A short vertical slide moves a welding torch up and down. It needs an end plate at its top and its bottom, facing each other; one design for both, 120 a year.

Measure from the axis of the lead screw.
- The screw turns at each end in a 608 bearing (8 x 22 x 7) with a 0.5 shim behind it, and pushes outward with up to 350 N. At the top its 8 mm end passes on through.
- Two 10 mm guide rods stand 21 to each side. They end in the plates.
- A back plate, 62 wide, lies 26 from the axis and takes two M4 countersunk screws, 24 to each side.
- On the open side another slide passes at 22.
- An M5 x 0.5 proximity switch must face the moving body. Seen from the back plate, this covers only the area from 12 to 31 to the left at the top, but the full width of 31 to each side at the bottom. At both ends it reaches up to 21 toward the back plate.

Screw and rods must stay parallel, so their seats belong in one piece, made in one set-up. I mill the plate from 10 mm 6061: 62 wide like the back plate, reaching 26 to the back and 18 to the open side. That leaves 4 to the passing slide.

The bearing seat is 22 across and 8 deep, so shim and bearing lie 0.5 below the face. A floor of 2 remains behind them, with a 16 mm hole for the screw's end. The floor takes the thrust in shear: 350 / (π x 22 x 2) = 2.5 MPa.

The rod seats are 7 deep and blind, so the rods need no other fixing. Between them and the bearing seat stand 5 mm of metal.

The switch thread sits 16 to the side and 15 back, over the moving body at both ends and over 8 mm from either seat. It comes to the left at the top and, with the same plate turned over, to the right at the bottom, where the body is full width. Two M4 threads enter from the back, in the middle of the 10 mm thickness. Black anodising protects the plate beside the arc.

CAD program (build123d, mm):

```python
"""Lift end."""

from build123d import *

END_T = 10
GUIDE_D = 10
GUIDE_SEAT = 7
BEARING_SEAT = 8
LIFT_W = 62
LIFT_RODS = 21
LIFT_BACK = 26
LIFT_SCREWS = 24
LIFT_SENSOR = (-16, 15)
STEPPER_HOLES = [(x, y) for x in (-15.5, 15.5) for y in (-15.5, 15.5)]
PITCH = {3: 0.5, 4: 0.7, 5: 0.8, 6: 1, 8: 1.25, 10: 1.5, 12: 1.75, 16: 2, 24: 3}
CLEAR = {3: 3.4, 4: 4.5, 5: 5.5, 6: 6.6, 8: 9, 10: 11, 12: 13.5}
DOWN = (0, 0, -1)
NEAR = (0, -1, 0)
ON_END = (Align.CENTER, Align.CENTER, Align.MIN)
CUT = Mode.SUBTRACT
HOLES = []


def at_z(z, points):
    return [(x, y, z) for x, y in points]


def block(x0, x1, y0, y1, z0, z1, mode=Mode.ADD):
    with Locations((min(x0, x1), min(y0, y1), min(z0, z1))):
        Box(abs(x1 - x0), abs(y1 - y0), abs(z1 - z0), align=Align.MIN, mode=mode)


def barrel(d, length, along, *starts, mode=Mode.ADD):
    with Locations(*[Plane(start, z_dir=along) for start in starts]):
        Cylinder(d / 2, length, align=ON_END, mode=mode)


def hole(kind, d, depth, along, mouths, **more):
    HOLES.extend(dict(kind=kind, d=d, depth=depth, at=tuple(mouth), along=tuple(along), **more) for mouth in mouths)
    barrel(d, depth, along, *mouths, mode=CUT)


def drill(d, depth, along, *mouths):
    """A through hole."""
    hole("drill", d, depth, along, mouths, through=True)


def ream(d, depth, along, *mouths):
    """A through hole, H7."""
    hole("ream", d, depth, along, mouths, through=True)


def seat(d, depth, along, *mouths):
    """A blind hole with a flat floor, H7."""
    hole("seat", d, depth, along, mouths, through=False)


def tap(m, depth, along, *mouths, through=False, **fine):
    """A metric thread, coarse unless a pitch is given. A blind one is drilled three pitches deeper."""
    hole("tap", m, depth, along, mouths, through=through, **fine)
    if not through:
        barrel(m - PITCH[m], depth + 3 * PITCH[m], along, *mouths, mode=CUT)


half = LIFT_W / 2
front = 18
back = LIFT_BACK
screws = LIFT_SCREWS
rods = LIFT_RODS
sensor = LIFT_SENSOR

with BuildPart() as plate:
    block(-half, half, -front, back, -END_T, 0)
    tap(4, 9.5, NEAR, (-screws, back, -END_T / 2), (screws, back, -END_T / 2))
    if rods:
        seat(GUIDE_D, GUIDE_SEAT, DOWN, (-rods, 0, 0), (rods, 0, 0))
    if sensor:
        drill(16, END_T, DOWN, (0, 0, 0))
        seat(22, BEARING_SEAT, DOWN, (0, 0, 0))
        tap(5, END_T, DOWN, (*sensor, 0), through=True, pitch=0.5)
    else:
        ream(22, END_T, DOWN, (0, 0, 0))
        drill(CLEAR[3], END_T, DOWN, *at_z(0, STEPPER_HOLES))

result = plate.part
```
